The left post of a dispensing robot's gantry joins the base's rear member to the beam. Both butt against its inner face.

Positions are (back from the front edge, up from the lower end), in mm.

- Rear member: M8 threads at (18, 16), (102, 16), (18, 76), (102, 76); 6 mm dowels at (8, 76), (112, 76).
- Beam, 120 deep: M6 threads at (52, 342), (108, 342), (52, 444), (108, 444); 6 mm dowels at (40, 342), (40, 444).
- All bolts go in from outside.
- Five leads, up to 5 mm thick, pass hidden from the member at (60, 46) to the beam at (72, 433). A rubber grommet for a 20 mm hole guards them at each place.
- Outer face: a controller's bracket, 3 kg, on M4 screws at (20, 376), (94, 376), (20, 426), (94, 426).
- A 2 mm cap closes the top at 456, with M3 screws at 34 and 86 from the front, 6 from the inner face.
- Sideways load at the beam: 63 N; it may yield 0.05 mm.
- 300 a year.

Leads must run inside and bolts must bear near the joint, so the post is a hollow section, 25 x 120 mm. Its inner wall is 8 mm thick and takes the bolt heads. The other walls are 4 mm, and holes through the outer one let the heads in.

Two ribs make three cells. The 48 mm middle cell is the lead duct, entered through two 20 mm holes. The cap's screws go into the thick wall where the ribs meet it.

Held at both ends over 266 mm, with about 127,000 mm⁴, the post yields 63 × 266³ / (12 × 69,000 × 127,000) = 0.01 mm.

An extruded 6063 section gives the cells at no machining cost. It is sawn to 454 mm, milled from both sides, and drilled and tapped in its top end for the cap. All four dowel holes are reamed in one set-up, because they square the beam to the base.

The part in CadQuery (millimetres):

```python
"""Left upright.

Its origin lies on the inner face, at the lower end, 60 behind the front edge; x points inward, y back and z up.
BEAM_Z and UPRIGHT_TOP are heights above the bench, which is 18 below the lower end.
"""

import cadquery as cq

SIDES = (-1, 1)
PITCH = {3: 0.5, 4: 0.7, 5: 0.8, 6: 1, 8: 1.25}
CORE = {3: 2.5, 4: 3.3, 5: 4.2, 6: 5, 8: 6.8}
CLEAR = {3: 3.4, 4: 4.5, 5: 5.5, 6: 6.6, 8: 9}
COUNTERBORE = {3: 6, 4: 8, 5: 10, 6: 11.5, 8: 14.5}
SLIP = 0.02
FRAME_PIN = (6, 16)

SHELL_LOW = 18
FOOT_H = 20
FLOOR_T = 6
FLOOR = FOOT_H + FLOOR_T
MEMBER_PORTS, MEMBER_PINS = [(y, z) for y in (-42, 42) for z in (8, 68)], [(s * 52, 68) for s in SIDES]
DUCT_Z = 38
DUCT_LEVEL = FLOOR + DUCT_Z
WEB = 10
FEED_HOLE = 20
UPRIGHT_T, UPRIGHT_D, UPRIGHT_TOP, UPRIGHT_INNER, UPRIGHT_WALL, GROOVE_Y = 25, 120, 474, 8, 4, 26
CAP_T = 2
CAP_SCREWS = [(2 - UPRIGHT_INNER, s * GROOVE_Y) for s in SIDES]
BEAM_Z = 411
BEAM_FRONT = 28
BEAM_PORTS = [(s * 51, z) for s in SIDES for z in (-24, -80)]
BEAM_PINS = [(y, -WEB - 2) for y, _ in BEAM_PORTS[::2]]
FOOT_BOLTS = [(y, FLOOR + z - SHELL_LOW) for y, z in MEMBER_PORTS]
BEAM_BOLTS = [(BEAM_FRONT - z - UPRIGHT_D / 2, BEAM_Z + y - SHELL_LOW) for y, z in BEAM_PORTS]
FOOT_DOWELS = [(y, FLOOR + z - SHELL_LOW) for y, z in MEMBER_PINS]
BEAM_DOWELS = [(BEAM_FRONT - z - UPRIGHT_D / 2, BEAM_Z + y - SHELL_LOW) for y, z in BEAM_PINS]
RISER_LOW, RISER_TOP = (UPRIGHT_D / 2, DUCT_LEVEL), (72, BEAM_Z + 40)  # lead holes of the left upright
RISER_HOLES = [(y - UPRIGHT_D / 2, z - SHELL_LOW) for y, z in (RISER_LOW, RISER_TOP)]
HANGER_H = 200
HANGER_SCREWS = [(y - UPRIGHT_D / 2, UPRIGHT_TOP - HANGER_H / 2 + z - SHELL_LOW) for y in (20, 94) for z in (20, 70)]

UPRIGHT_L = UPRIGHT_TOP - CAP_T - SHELL_LOW


def rods(points, d, start, depth):
    """Rods at points (y, z), from x = -start outward."""
    return cq.Workplane("YZ").workplane(offset=-start).pushPoints(points).circle(d / 2).extrude(-depth)


def bar(width, depth, x, y):
    """An upright bar with rounded edges."""
    return (
        cq.Workplane("XY")
        .box(width, depth, UPRIGHT_L, centered=(True, True, False))
        .edges("|Z")
        .fillet(1)
        .translate((x, y, 0))
    )


# Three cells; the thick wall, which the bolts bear on, faces the beam and has two grooves.
cell = UPRIGHT_T - UPRIGHT_INNER - UPRIGHT_WALL
outer = UPRIGHT_D / 2 - GROOVE_Y - 1.5 * UPRIGHT_WALL
cell_x = -(UPRIGHT_INNER + cell / 2)

left = bar(UPRIGHT_T, UPRIGHT_D, -UPRIGHT_T / 2, 0)
left = left.cut(bar(cell, 2 * GROOVE_Y - UPRIGHT_WALL, cell_x, 0))
for s in SIDES:
    left = left.cut(bar(cell, outer, cell_x, s * (GROOVE_Y + (UPRIGHT_WALL + outer) / 2)))
left = left.cut(
    cq.Workplane("XY").pushPoints([(0, s * GROOVE_Y) for s in SIDES]).rect(2, 3).extrude(UPRIGHT_L)
)

# Holes for screws that bear on the thick wall, in counterbores
for points, size in ((FOOT_BOLTS, 8), (BEAM_BOLTS, 6)):
    left = left.cut(rods(points, CLEAR[size], 0, UPRIGHT_INNER))
    left = left.cut(rods(points, COUNTERBORE[size], UPRIGHT_INNER, UPRIGHT_T))

left = left.cut(rods(FOOT_DOWELS + BEAM_DOWELS, FRAME_PIN[0] + SLIP, 0, UPRIGHT_INNER))
left = left.cut(rods(HANGER_SCREWS, 4, UPRIGHT_T - UPRIGHT_WALL, UPRIGHT_WALL))

# Threads for the cap; the tapping holes are three pitches deeper.
top = cq.Workplane("XY", origin=(0, 0, UPRIGHT_L)).pushPoints(CAP_SCREWS)
left = left.cut(top.circle(CORE[3] / 2).extrude(-8 - 3 * PITCH[3]))
left = left.cut(top.circle(3 / 2).extrude(-8))

left = left.cut(rods(RISER_HOLES, FEED_HOLE, 0, UPRIGHT_INNER))

result = left
```
